Design the lower jaw that clamps four arms into a racing quadcopter and carries its battery.

From the plate's centre, M3 screws pass up through it at (±20.5, ±20.5) and (±10, ±10), with 5.7 mm heads bearing on the underside. The arms lie on its top face along the diagonals and want support out to 33.5 mm from the centre. Under thrust each arm's inner end pushes down with about 40 N, some 8 mm from the centre.

A 16 mm strap crosses the top face along x, centred on y = 0, and goes down round both sides to hold the battery; at full thrust it pulls with 33 N. A grip pad, a cross of 24 x 29 mm overall with the long side along y, is stuck underneath, between the heads of the inner screws.

300 a year, used outdoors, close to battery leads that may chafe.

Chafing leads call for an insulator, and the loads are small, so this is 2 mm phenolic laminate, routed from sheet.

The shape is a cross with four ears. Each ear is a 4.5 mm round about its outer screw, which supports the arm to 33.5 mm and gives the 5.7 mm head a full seat. Between ears every side draws in to a 30 mm waist through 10 mm hollows. That saves weight, keeps the strap's path short and still covers the 29 mm pad.

The strap hangs half its 33 N on each side, 5 mm outside the inner screws. On 16 mm of plate that is 16.5 × 5 / (16 × 2² / 6) = 8 MPa, far below what the laminate bears.

The arms load it more. Taken together on the middle line between the inner screws, which are 20 mm apart, their 4 × 40 N give 160 × 20 / 4 = 800 N mm. On the 30 mm waist that is 800 / (30 × 2² / 6) = 40 MPa. Phenolic laminate bears about 100 MPa in bending, so 2 mm is enough.

All eight holes are 3.2 mm, close clearance on M3. The outline is the same on all four sides, so the plate can't be fitted the wrong way round.

The part in FreeCAD (millimetres):

```python
"""Bottom plate. The nose of the quadcopter points to -y."""

import math

import FreeCAD as App
import Part
from FreeCAD import Vector

PLATE_T = 2
ARM_ANGLES = (315, 225, 135, 45)  # front left, front right, rear right, rear left
STACK_PITCH = 20  # 20 x 20 M3 flight controller and speed controller standard
STACK_R = STACK_PITCH / math.sqrt(2)
CLAMP_R = 29
PLATE_HOLE_D = 3.2  # ISO 273 close clearance on M3
EAR_R = 4.5
WAIST_W, WAIST_R = 30, 10


def polar(r, angle, x=0, y=0):
    return Vector(x + r * math.cos(math.radians(angle)), y + r * math.sin(math.radians(angle)), 0)


STACK_HOLES = [polar(STACK_R, a) for a in ARM_ANGLES]
CLAMP_HOLES = [polar(CLAMP_R, a) for a in ARM_ANGLES]


def outline(rounds):
    """The face whose edge runs anticlockwise over these rounds and their common tangents."""
    normals = []
    for a, b in zip(rounds, rounds[1:] + rounds[:1]):
        lean = (a[2] - b[2]) / math.dist(a[:2], b[:2])
        normals.append(math.degrees(math.atan2(b[1] - a[1], b[0] - a[0]) - math.acos(lean)))
    edges = []
    for k, (x, y, r) in enumerate(rounds):
        enter, leave, after = normals[k - 1], normals[k], rounds[(k + 1) % len(rounds)]
        sweep = (leave - enter) % (360 if r > 0 else -360)
        start, middle, end = [polar(r, enter + share * sweep, x, y) for share in (0, 0.5, 1)]
        edges.append(Part.Arc(start, middle, end).toShape())
        edges.append(Part.LineSegment(end, polar(after[2], leave, *after[:2])).toShape())
    return Part.Face(Part.Wire(edges))


def flank():
    """The rounds of the plate's left side: front ear, waist, rear ear."""
    x = WAIST_W / 2 + WAIST_R
    y = x - (EAR_R + WAIST_R) * math.sqrt(2)
    front, rear = CLAMP_HOLES[0], CLAMP_HOLES[3]
    return [(front.x, front.y, EAR_R), (x, -y, -WAIST_R), (x, y, -WAIST_R), (rear.x, rear.y, EAR_R)]


def bottom_outline():
    side = flank()[:-1]
    end = [(-y, x, r) for x, y, r in side]  # front and rear are like the sides
    return outline(side + end + [(-x, -y, r) for x, y, r in side + end])


plate = bottom_outline().extrude(Vector(0, 0, PLATE_T))
holes = [Part.makeCylinder(PLATE_HOLE_D / 2, PLATE_T, p) for p in STACK_HOLES + CLAMP_HOLES]

result = plate.cut(holes)
Part.show(result)
```
